At the bottom of a pump motor's steel can, something must hold the lower shaft bearing and set the stator's height. From the can's inner floor upward: the 608 bearing (22 outside, 7 wide) sits from 4.5 to 11.5, and the stator's iron, Ø70, starts at 14.5. Its windings hang down to 6.5 between radii 19 and 31.5. The can is 70.2 inside, with a 2 mm corner radius at the floor. This bearing takes all the thrust, about 60 N downward, at 2,800 rpm. The can is sealed and stands in water of up to 35 °C, while the motor adds its own heat. There are 4,000 to make each year.

The part is a shallow dish that fills the space the windings leave. Glass-filled PBT stays stiff and true when the motor is warm, and at this volume a mould is cheaper than turning each piece.

A 2.5 mm floor lies on the can. The outer ring rises to 14.5 and carries the stator; its wall is about 2 mm, to stay clear of the windings. The inner cup ends at 11.5, level with the bearing, which rests on a ledge at 4.5 so that the thrust goes straight down. Six ribs join cup and ring and stop at 5.5, 1 mm under the windings.

A moulded bore wouldn't be round enough for a bearing, so the seat is moulded small and milled to 21.96 for a light press. Outside, about half a millimetre all round leaves room for adhesive, and a 3 mm edge radius clears the can's corner.

CAD program (CadQuery, mm):

```python
"""End shield. It is bonded into the can together with the stator, both on one centring mandrel.

Z points up from the top of the can's flange, so the can's inner floor lies at Z = -60.5."""

from math import radians, tan
import cadquery as cq

rib_t = 1.6
draft = 0.6
slope = tan(radians(draft))
stator_d = 70
stator_from = -46
can_bore = stator_d + 0.2
can_t = 1.5
can_depth = 62
pump_bearings_z = (-56, 7)
pump_bearing_d = 22
pump_bearing_w = 7
pump_seats_d = (pump_bearing_d - 0.04, pump_bearing_d + 0.02)


def spokes(count, r0, r1, z0, z1, t=rib_t):
    """Drafted ribs from radius r0 to r1, rooted at z0, t thick at their free edge z1."""
    return (
        cq.Workplane("XY", origin=(0, 0, z0))
        .polarArray((r0 + r1) / 2, 0, 360, count)
        .rect(r1 - r0, t + 2 * slope * (z1 - z0))
        .extrude(z1 - z0, taper=draft)
    )


bored = True

floor, r, seat, low = can_t - can_depth, can_bore / 2 - 0.4, pump_bearing_d / 2, pump_bearings_z[0]
shield = (
    cq.Workplane("XZ")
    .polyline([
        (0, floor), (r - 0.2, floor), (r - 0.06, stator_from), (r - 2.2, stator_from), (r - 2.4, floor + 2.5), (seat + 3, floor + 2.5),
        (seat + 2.8, low + pump_bearing_w), (seat + 0.4, low + pump_bearing_w), (seat - 0.3, low + pump_bearing_w - 0.7),
        (seat - 0.45, low), (seat - 1.5, low), (seat - 1.6, floor + 2.5), (0, floor + 2.5),
    ])
    .close()
    .revolve(360, (0, 0, 0), (0, 1, 0))
)
shield = shield.faces("<Z").edges().fillet(3)
shield = (
    shield.edges("%CIRCLE")
    .filter(lambda e: abs(e.radius() - (r - 2.4)) < 0.01)
    .fillet(1)
)
shield = shield.union(spokes(6, seat + 1, r - 1, floor + 2.4, floor + 5.5))
if bored:
    shield = shield.cut(
        cq.Workplane("XY", origin=(0, 0, low)).circle(pump_seats_d[0] / 2).extrude(pump_bearing_w)
    )

result = shield
```
